Design the eye of a paper insect, a quadcopter for schools. It stands upright on the head, should read as an eye from the front and the side, and is pushed on by a pupil's fingers. It carries no load but its own weight and the odd bump.

It mates with one piece only: a level head plate, 1 mm thick, with a plain slot 1.0 mm wide and 5.3 mm long that opens at the plate's front edge. The eye slides in along that slot. From the slot's inner end, the plate runs on for another 6 mm in the same direction.

Take the slot's inner end as datum. A propeller's tips pass 13 mm from it, on the side away from the mouth, so stay clear of that. Left and right eyes are mirror images, 6,000 in all each year.

The slot in the head plate is plain, so the eye has to hold itself. Its own slot runs from the centre of the eyeball to the edge, 7.2 mm, and narrows to 0.85 mm over the last 1.5 mm to pinch the 1 mm plate. When the two slot ends meet, the eyeball sits with its middle on the plate.

The eyeball is an ellipse of 14.4 x 13.2 mm. It stands 1.9 mm out past the slot's mouth, where it shows. A raised brow on top gives it an expression and a direction. The brow ends 10 mm from the datum and leaves about 3 mm to the propeller.

I choose 1 mm card to fit the slot, coloured on both faces: the same piece turned over is then the other eye. Laser cutting gives the curved brow and the narrow throat in one pass.

The model, in CadQuery:

```python
"""Eye. Eyeball and brow; the slot stops at the origin."""

import cadquery as cq

T = 1.0  # board, green on both faces, so a left piece is the right one turned over
SLOT = T  # guides the board without drag
THROAT, THROAT_L, THROAT_RAMP = 0.85, 1.5, 0.5  # in one plate of each crossing the slot's end pinches the other by 0.15
LEAD_IN = 0.4  # chamfer at each slot's mouth
EYE_A, EYE_B = 7.2, 6.6


def slot(length):
    """A slot that stops at the origin and opens toward +x, with a lead-in at its mouth and a throat at its end."""
    side = [
        (0, THROAT / 2),
        (THROAT_L, THROAT / 2),
        (THROAT_L + THROAT_RAMP, SLOT / 2),
        (length - LEAD_IN, SLOT / 2),
        (length, SLOT / 2 + LEAD_IN),
        (length + 1, SLOT / 2 + LEAD_IN),
    ]
    return cq.Workplane("XY").polyline([(u, -v) for u, v in side] + side[::-1]).close().extrude(T, both=True)


def card(profile):
    """A plate of one board's thickness, about its middle plane."""
    return cq.Workplane("XY").newObject(profile.Faces()).extrude(T / 2, both=True)


# flat faces on the middle plane, joined before they are given their thickness
eyeball = cq.Workplane("XY").ellipse(EYE_A, EYE_B).extrude(-T).faces(">Z").val()

brow = (
    cq.Workplane("XY")
    .moveTo(-4.4, 5.2)
    .spline(
        [(-7.6, 4.9), (-9, 6.8), (-7.2, 9.8), (-2.5, 10.1), (3.5, 8.9), (7.5, 6.4), (10, 3.6)],
        includeCurrent=True,
    )
    .threePointArc((8.6, 3.6), (7.4, 3.9))
    .lineTo(4.6, 5.6)
    .lineTo(0, 4)
    .close()
    .extrude(-T)
    .faces(">Z")
    .val()
)

profile = eyeball.fuse(brow).clean()

result = card(profile).cut(slot(EYE_A))
```
